A robot's upper arm is an aluminium tube, 110 mm outside with a 3 mm wall, and this part joins it to the shoulder housing. Take the housing's rim face as zero. The rim is 135 in the bore and 147 outside, under a rubber ring that brings it to 151, with ten countersunk 4.5 mm holes pointing inward 6 mm behind its face, the first at 18 degrees and then every 36. Up to 12 mm of the bore's depth is free. Its mouth has a lead-in for a seal: over the first 0.8 mm it narrows from 135.9 to 135, at 30 degrees to the axis.

The tube begins 24 mm in front of the face. It has a hole for a 4 mm pin 15 mm from its end, at 180 degrees, which sets its angle. Wires with plugs pass through the middle. The joint carries 330 N m in bending, keeps out splashed water, and must come apart at the housing. Five a year.

Bending of 330 N m has to pass from a 135 mm bore to a 104 mm one. I turn a single ring-shaped piece from 6061: a spigot at each end, and a cone between them that follows the change of diameter inside and out.

At the housing the spigot is 134.9 mm across and 12 long, with ten radial M4 threads in an 8 mm wall, so the seam opens with a key. A groove near the shoulder takes a 1.5 mm O-ring, squeezed to 1.15.

The tube is bonded on, because welding would soften the alloy. The plug is 103.7 mm across, which leaves a 0.3 mm difference for epoxy, and 30 long. The glue's shear is 330,000 / (π x 51.85²) / 30 = 1.3 MPa. A reamed 4 mm hole takes the pin that sets the angle. The bore is nowhere under 97 mm, so plugs pass easily.

The model, in CadQuery:

```python
"""Upper arm root."""

import cadquery as cq

UPPER_TUBE_D, ARM_TUBE_WALL = 110, 3
UPPER_ROOT_L = 24
TUBE_SPIGOT, TUBE_BOND, TUBE_PIN_D, UPPER_PIN_ANGLE = 30, 0.3, 4, 180  # the ends are bonded in, and each is clocked by a pin
RIM_T = 8
SEAM_FIT = 0.1
SEAM_CORD_SET = 1.15
SEAM_CORD_ROOM = 2
SEAM_LEAD = 0.8

# The large joint
D, BAND, SEAM_M, SEAM_N = 151, 12, 4, 10
R = D / 2
SPIGOT_R = R - RIM_T


def radial_hole(r, z, angle, d, depth):
    """A cutter from radius r inwards."""
    cutter = cq.Workplane("YZ", origin=(r - depth, 0, z)).circle(d / 2).extrude(depth)
    return cutter.rotate((0, 0, 0), (0, 0, 1), angle)


# Of the O-ring on a spigot, between the shoulder and the screws
root = SPIGOT_R - SEAM_CORD_SET
low, high = -SEAM_LEAD - SEAM_CORD_ROOM, -SEAM_LEAD
spigot = SPIGOT_R - SEAM_FIT / 2

bore, plug = SPIGOT_R - RIM_T, (UPPER_TUBE_D - TUBE_BOND) / 2 - ARM_TUBE_WALL
collar = UPPER_ROOT_L / 4
end = UPPER_ROOT_L + TUBE_SPIGOT

# Half a turned piece, as radius and height
profile = [
    (bore, -BAND),
    (spigot - 0.6, -BAND),
    (spigot, -BAND + 0.6),
    (spigot, low),
    (root, low),
    (root, high),
    (spigot, high),
    (spigot, 0),
    (R - 0.4, 0),
    (R, 0.4),
    (R, collar),
    (UPPER_TUBE_D / 2, UPPER_ROOT_L - 2),
    (UPPER_TUBE_D / 2, UPPER_ROOT_L),
    (plug, UPPER_ROOT_L),
    (plug, end - 0.6),
    (plug - 0.6, end),
    (plug - 3, end),
    (plug - 3, UPPER_ROOT_L),
    (bore, 2),
]
result = cq.Workplane("XZ").polyline(profile).close().revolve(360, (0, 0, 0), (0, 1, 0))

# Radial places in the middle of a seam's band
for k in range(SEAM_N):
    result = result.cut(radial_hole(SPIGOT_R, -BAND / 2, (k + 0.5) * 360 / SEAM_N, SEAM_M, RIM_T + 1))

result = result.cut(radial_hole(plug, UPPER_ROOT_L + TUBE_SPIGOT / 2, UPPER_PIN_ANGLE, TUBE_PIN_D, 4))
```
